We need 200,000 a year of the plate that closes the output end of a 12 x 10 mm gearbox; buyers may bolt the gearbox up by this face, with two M1.6 screws at (±4.5, 0), so nothing of its own fixing may stand proud. Seen from outside, from the output axis with x along the 12 mm side, it holds a 4.04 mm brass bush in the centre under up to 45 N sideways, steadies the ends of two 0.82 mm gear pins at (-3.17, 1.91) and (3.17, -1.91), and sits on two 3.2 mm spacer sleeves round the posts at (3.8, 2.9) and (-3.8, -2.9), whose 2.49 mm stems stand 0.25 mm past its seat and have M1.6 threads in their ends.

Each post sets the thickness. Its stem needs a socket from behind, 2.5 mm across and 0.3 deep, which dowels the plate. Its screw needs a countersink from the front, 2.6 mm across and 0.45 deep, so that the head lies flush. Together they take 0.75 mm, so the sheet is 0.8.

I stamp it in brass, which can also be tapped, then finish all the holes in one jig so that the bush, pins and posts keep their distances. The bush presses into a 4.00 mm hole, 0.04 tight. The pins get 0.85 mm holes with 0.03 of play. Both kinds have a 0.1 mm lead-in from behind, because the bush enters there and the plate is lowered blind over the pins.

The buyers' threads have 0.8/0.35 = 2.3 turns, enough for light mounting screws only.

The part in build123d (millimetres):

```python
"""Front plate."""

from math import acos, cos, degrees, radians, sin
from build123d import *

BODY_W, BODY_H = 12, 10  # N20 section
LEAD_IN = 0.1
PLATE_T, PLATE_R = 0.8, 0.8
POSTS = [(3.8, 2.9), (-3.8, -2.9)]
MOUNTS = [(4.5, 0), (-4.5, 0)]  # N20 face: two M1.6, 9 apart
THREAD = 1.6
SCREW_HOLE, SINK_D = 1.7, 2.6
STEM_HOLE = 2.5
SOCKET_DEPTH = 0.3
PIN_BORE = {1: 0.75, 2: 0.85, 4: 0.85}  # by gear: its pin is free in this hole
BUSH_D = 4
MODULE = {1: 0.15, 2: 0.15, 3: 0.16, 4: 0.18, 5: 0.2}
PINION_TEETH = {0: 12, 1: 10, 2: 10, 3: 13, 4: 10}
WHEEL_TEETH = {1: 26, 2: 33, 3: 36, 4: 28, 5: 27}
PIN_R, PIN_ANGLE = 3.7, 149  # of gear 2's pin; gear 4's stands opposite, and gear 3 idles on the output's journal
PITCH_SUM = {n: MODULE[n] * (PINION_TEETH[n - 1] + WHEEL_TEETH[n]) / 2 for n in MODULE}
CENTRES = {n: PITCH_SUM[n] if n < 3 else PIN_R for n in MODULE}
FIRST_ANGLE = PIN_ANGLE - degrees(acos((CENTRES[1] ** 2 + PIN_R ** 2 - CENTRES[2] ** 2) / (2 * CENTRES[1] * PIN_R)))


def polar(r, angle):
    return r * cos(radians(angle)), r * sin(radians(angle))


AXES = {0: (0, 0), 1: polar(CENTRES[1], FIRST_ANGLE), 2: polar(PIN_R, PIN_ANGLE), 3: (0, 0), 4: polar(PIN_R, PIN_ANGLE + 180), 5: (0, 0)}


def plate_outline():
    with BuildSketch() as shape:
        RectangleRounded(BODY_W, BODY_H, PLATE_R)
    return shape.sketch


def led_hole(diameter):
    """A through hole whose mouth has a lead-in."""
    CounterSinkHole(diameter / 2, diameter / 2 + LEAD_IN, counter_sink_angle=90)


def from_behind(*places):
    return Locations(*[Pos(*at) * Rot(180, 0, 0) for at in places])


with BuildPart() as plate:
    extrude(plate_outline(), PLATE_T)
    with from_behind((0, 0)):
        led_hole(BUSH_D)
    with Locations(*MOUNTS):
        Hole(THREAD / 2)
    for n in (2, 4):
        with from_behind(AXES[n]):
            led_hole(PIN_BORE[n])
    with Locations(*[(*at, PLATE_T) for at in POSTS]):
        CounterSinkHole(SCREW_HOLE / 2, SINK_D / 2, counter_sink_angle=90)
    with from_behind(*POSTS):
        Hole(STEM_HOLE / 2, SOCKET_DEPTH)

result = plate.part
```
